An automaton monkey has a left and a right arm, 3,000 a year in all, each rocked through 58° by a wire that pushes and pulls with up to 14 N. From the point where the shoulder's axis meets the arm's inner end, a steel pivot with a 2.9 mm end, 8 mm long, must be held on that axis, and a bought screw eye (5 mm ring, 12 mm long, 1.8 mm shank) must hold the wire 12 mm outward and 11.5 mm behind the axis. The first 6 mm lie in an 11 mm round recess in the body, the hand should reach about 40 mm forward, and in front of the shoulder the turning muzzle comes 7.5 mm outward of the inner end.

One shape can serve both sides if it is symmetrical about its own plane, so the arm curves in that plane only and is simply turned over. That also lets a ball cutter rout it from walnut board from both sides, with no undercut.

The shoulder is 8.2 mm across, which leaves at least 1 mm all round in the recess. The arm then bows out to 25 mm and curls back, and the rounded hand ends 9.5 mm out, 2 mm clear of the muzzle. It thickens to 12 mm at the hand, where a 0.7 mm crease marks the thumb.

The pivot's socket is 3 mm across and 8.3 mm deep. The screw eye's 1.3 mm pilot enters the arm from behind, 12 mm out, about 2 mm beyond the socket's end, so the two holes do not meet. Both are drilled in a jig.

A curved arm cut from board has short grain somewhere; here it is at the shoulder, and I accept that for an ornament.

The model, in CadQuery:

```python
"""Arm. Flat, so that one shape serves both sides; its pivot is the x axis."""

from math import radians, tan
import cadquery as cq

EASE = 0.5  # spare depth of the screw eye's pilot
FLOAT = 0.3  # spare depth of the pivot's socket
ECC_X = 24
ARM = [(0, 0, 8.2), (3, 0, 8.2), (6.5, -0.4, 8.3), (12, -1.3, 8.6), (18, 2, 8.4), (22.5, 10, 8.6), (24.7, 19.5, 9.4), (25, 29, 11.2),
       (23.5, 35.5, 12), (19, 39.3, 11), (14.5, 40, 9.2), (11.5, 40, 6.4)]
HAND_TIP, THUMB_AT, CREASE_W, CREASE_DEPTH = 2, -3, 3, 0.7
SHOULDER_X = 11.5
PIVOT_GAP = 0.5
PIVOT_SOCKET = 3
PIVOT_SPIGOT = 8
ARM_X = SHOULDER_X + PIVOT_GAP
LEVER = 11.5  # the wire pulls behind the pivot
EYELET_OD = 5
EYELET_L = 12
EYELET_WIRE = 1.5
EYELET_PILOT = 1.3


def drill(plane, diameter, depth):
    """A blind hole with the drill's point, into the plane from its front."""
    point = diameter / 2 / tan(radians(59))
    return (
        cq.Workplane(cq.Plane(plane.origin, plane.xDir, plane.yDir))
        .polyline([(0, 0), (diameter / 2, 0), (diameter / 2, depth), (0, depth + point)])
        .close()
        .revolve(360, (0, 0, 0), (0, 1, 0))
    )


def arm_sections():
    """The plane and radius of each station."""
    points = [cq.Vector(out, -forward, 0) for out, forward, _ in ARM]
    along = cq.Vector(1, 0, 0)
    ways = [along, along, *(b - a for a, b in zip(points[1:], points[3:])), along * -1]
    return [(cq.Plane(p, (0, 0, 1), way), row[2] / 2) for p, way, row in zip(points, ways, ARM)]


def arm_loft():
    wires = [cq.Workplane(plane).circle(radius).val() for plane, radius in arm_sections()]
    return cq.Workplane(obj=cq.Solid.makeLoft(wires))


def arm_crease():
    """The plane and radius of the crease that marks the thumb; it fades toward the palm."""
    wrist, radius = arm_sections()[THUMB_AT]
    return cq.Plane(wrist.origin + wrist.yDir * CREASE_DEPTH, wrist.xDir, wrist.zDir), radius


def arm_holes():
    """Plane, diameter and depth of the pivot's socket and the screw eye's pilot."""
    return [(cq.Plane((0, 0, 0), (0, 0, 1), (-1, 0, 0)), PIVOT_SOCKET, PIVOT_SPIGOT + FLOAT),
            (cq.Plane((ECC_X - ARM_X, LEVER - EYELET_OD + EYELET_WIRE / 2, 0), (0, 0, 1), (0, 1, 0)),
             EYELET_PILOT, EYELET_L - EYELET_OD + EASE)]


(end, tip), (crease, waist) = arm_sections()[-1], arm_crease()
hand_tip = (
    cq.Workplane(cq.Plane(end.origin, end.yDir, end.xDir))
    .moveTo(tip, 0)
    .lineTo(0, 0)
    .lineTo(0, HAND_TIP)
    .radiusArc((tip, 0), (tip**2 + HAND_TIP**2) / (2 * HAND_TIP))
    .close()
    .revolve(360, (0, 0, 0), (0, 1, 0))
)
groove = (
    cq.Workplane(cq.Plane(crease.origin, crease.yDir, crease.xDir))
    .polyline([(waist, 0), (waist + 2 * CREASE_DEPTH, -CREASE_W), (waist + 2 * CREASE_DEPTH, CREASE_W)])
    .close()
    .revolve(360, (0, 0, 0), (0, 1, 0))
)
part = arm_loft().union(hand_tip).cut(groove)
for hole in arm_holes():
    part = part.cut(drill(*hole))

result = part
```
